An ROV's thruster motor needs a mount that centres it in its pod, closes the pod's mouth and leads about 9 W of heat to the water. The pod's face is the datum. Its bore is 38 mm, and four M3 screws on radius 23 mm and four on 22.2 mm, turned 30° from them, enter the face. The 35 mm motor hangs behind on three M2.5 screws on radius 13 mm, with a 12.95 mm boss round its 4 mm shaft. In front sits a plastic cup with a 53 mm flange and a 31.9 mm spigot, 6.2 mm long, that carries its own O-ring and spans radius 11 to 16 mm. At 150 m, in fresh or salt water, the pressure pushes the assembly inward with 1.7 kN. Two go into each vehicle, 1,200 a year.

Heat and two round seals point to turned aluminium, and 6061-T6 conducts well and stands the water.

A 53 mm flange, 3.5 mm thick, rests on the pod's face and takes the 1.7 kN at about 2 MPa. Its rim stands in the water and sheds the heat. The spigot is 37.92 mm across and 6 mm long. Its groove, 35 mm at the root and 2.8 mm wide, squeezes a 2 mm O-ring by a quarter.

In front, a 32 mm bore takes the cup's spigot, with a tapered mouth that leads the cup's O-ring in without cutting it. The bore's floor is 3 mm thick and carries the motor, centred by a 13 mm hole. The cup's rim ends only 0.3 mm above that floor, right over the motor screws, so their holes are countersunk and the heads lie below it. Eight 3.4 mm holes pass the pod's screws.

CAD program (build123d, mm):

```python
"""Motor mount."""

import math
from build123d import *

POD_BORE = 38
THRUSTER_D = 53
THRUSTER_SCREW_R = 23
MOUNT_T, MOUNT_SPIGOT, MOUNT_BORE, MOUNT_FLOOR, MOUNT_LEAD_IN = 3.5, 6, 32, -3, 2
SEAL_DEPTH = 1.5
SEAL_W = 2.8
MOUNT_SEAL_Z = -3.3
MOTOR_BOSS = 13
MOTOR_SCREWS, MOTOR_SCREW_R, MOTOR_SINK_D = 3, 13, 5.7
BARRIER_SCREW_R = 22.2
BARRIER_SCREW_START = 30
CLEAR = {2.5: 2.9, 3: 3.4, 4: 4.5, 5: 5.5, 6: 6.6, 8: 8.5}
BARRIER_SCREWS = PolarLocations(BARRIER_SCREW_R, 4, BARRIER_SCREW_START).locations


def tan(angle):
    return math.tan(math.radians(angle))


def outline(*corners):
    """A face in XY through corners (x, y) or (x, y, corner radius)."""
    with BuildSketch() as sketch:
        turn = sum(a[0] * b[1] - a[1] * b[0] for a, b in zip(corners, corners[1:] + corners[:1]))
        Polygon(*[c[:2] for c in (corners if turn > 0 else corners[::-1])], align=None)
        for corner in corners:
            if len(corner) > 2:
                fillet(sketch.vertices().sort_by_distance((*corner[:2], 0))[0], corner[2])
    return sketch.sketch


def half_section(*corners):
    """Half the section of a turned piece, through corners (diameter, z) or (diameter, z, chamfer)."""
    spots, points = [Vector(c[0] / 2, c[1]) for c in corners], []
    for k, (corner, spot) in enumerate(zip(corners, spots)):
        beside = (spots[k - 1], spots[(k + 1) % len(spots)])
        points += [spot + (b - spot).normalized() * corner[2] for b in beside] if len(corner) > 2 else [spot]
    return Plane.XZ * outline(*[(p.X, p.Y) for p in points])


spigot, root, z, mouth = POD_BORE - 0.08, POD_BORE - 2 * SEAL_DEPTH, MOUNT_SEAL_Z, MOUNT_BORE + 2 * MOUNT_LEAD_IN * tan(20)
with BuildPart() as mount:
    revolve(half_section((MOTOR_BOSS, -MOUNT_SPIGOT, 0.3), (spigot, -MOUNT_SPIGOT, 0.5), (spigot, z - SEAL_W / 2), (root, z - SEAL_W / 2), (root, z + SEAL_W / 2),
                         (spigot, z + SEAL_W / 2), (spigot, 0), (THRUSTER_D, 0, 0.3), (THRUSTER_D, MOUNT_T, 0.3), (mouth, MOUNT_T),
                         (MOUNT_BORE, MOUNT_T - MOUNT_LEAD_IN), (MOUNT_BORE, MOUNT_FLOOR), (MOTOR_BOSS, MOUNT_FLOOR)), Axis.Z)
    with PolarLocations(THRUSTER_SCREW_R, 4):
        Hole(CLEAR[3] / 2)
    with Locations(*BARRIER_SCREWS):
        Hole(CLEAR[3] / 2)
    with Locations((0, 0, MOUNT_FLOOR)), PolarLocations(MOTOR_SCREW_R, MOTOR_SCREWS):
        CounterSinkHole(CLEAR[2.5] / 2, MOTOR_SINK_D / 2, counter_sink_angle=90)

result = mount.part
```
